A quadcopter's camera swings between two plastic cheeks, and something has to fill the gap on each side, hold the chosen angle and damp vibration. Measured on the camera's side in mm: x back from the lens face, y up from its middle.
- Flat side of the camera: x 6 to 22, y -10 to 10, both rear corners cut by 3.
- Gap to the cheek: 0.6 at the top to 0.8 at the bottom.
- Each cheek has a window of about 70 mm². With the camera tilted by 20 degrees it lies over x 6 to 13, y -7 to 7.
- Two screw shoulders, 2.5 across, cross the gap at (13, -7.3) and (15, 7.3). The first is the pivot; the second travels in a slot in the cheek.
- The pilot tilts the camera by hand, through 25 degrees. At least 10 N at the lens should be needed, with both sides fitted.
- It must stay with the camera when that is taken out.
- 40,000 a year.

Friction from a squeezed pad both holds the angle and damps, with nothing to tighten. Foam does that over an uneven gap, and self-adhesive sheet stays on the camera. A flat outline with holes is a job for die cutting.

The sheet is 1 mm thick, squeezed to about 0.7 mm. I estimate 15 N a pad, and about 13 N at the lens to tilt the camera. Both figures need a test with the real foam, and in the real cheeks, since the foam isn't squeezed over their windows and slots. These leave about 140 of the pad's 220 mm², so 15 N takes a foam that presses back with 0.11 N/mm² at 0.7 mm. One that gives 15 N only over the whole pad would leave about 8 N at the lens, short of the 10 N needed.

The pad covers 12 x 20 mm, from x 6 to 18, which is the full height of the camera's side and stops short of its cut corners. Its own corners are rounded by 2 mm, so that they don't peel. Two 2.7 mm holes clear the screw shoulders; a third, 2.2 mm, lies at (8.7, 0), open in the cheek's window; no screw uses it, and it can be left out. The outline is the same above and below the middle, but the holes aren't, so the second pad is the same piece with its adhesive on the other face.

CAD program (CadQuery, mm):

```python
"""Camera pad. Drawn flat: x is back from the lens, y is up."""

import cadquery as cq

M2_CLEAR = 2.2
BEZEL_L = 6
CAMERA_HOLES = [(13, -7.3), (15, 7.3)]  # behind and above the lens: the pivot, then the screw in the slot
PIN_CLEAR = 2.7
PAD_T, PAD_X, PAD_W, PAD_R = 1, 18, 20, 2

pad = (
    cq.Workplane("XY")
    .box(PAD_X - BEZEL_L, PAD_W, PAD_T, centered=(False, True, False))
    .translate((BEZEL_L, 0, 0))
    .edges("|Z")
    .fillet(PAD_R)
)
holes = cq.Workplane("XY").pushPoints(CAMERA_HOLES).circle(PIN_CLEAR / 2).extrude(PAD_T)
window_hole = cq.Workplane("XY").center(8.7, 0).circle(M2_CLEAR / 2).extrude(PAD_T)  # lies open in the cheek's window

result = pad.cut(holes).cut(window_hole)
```
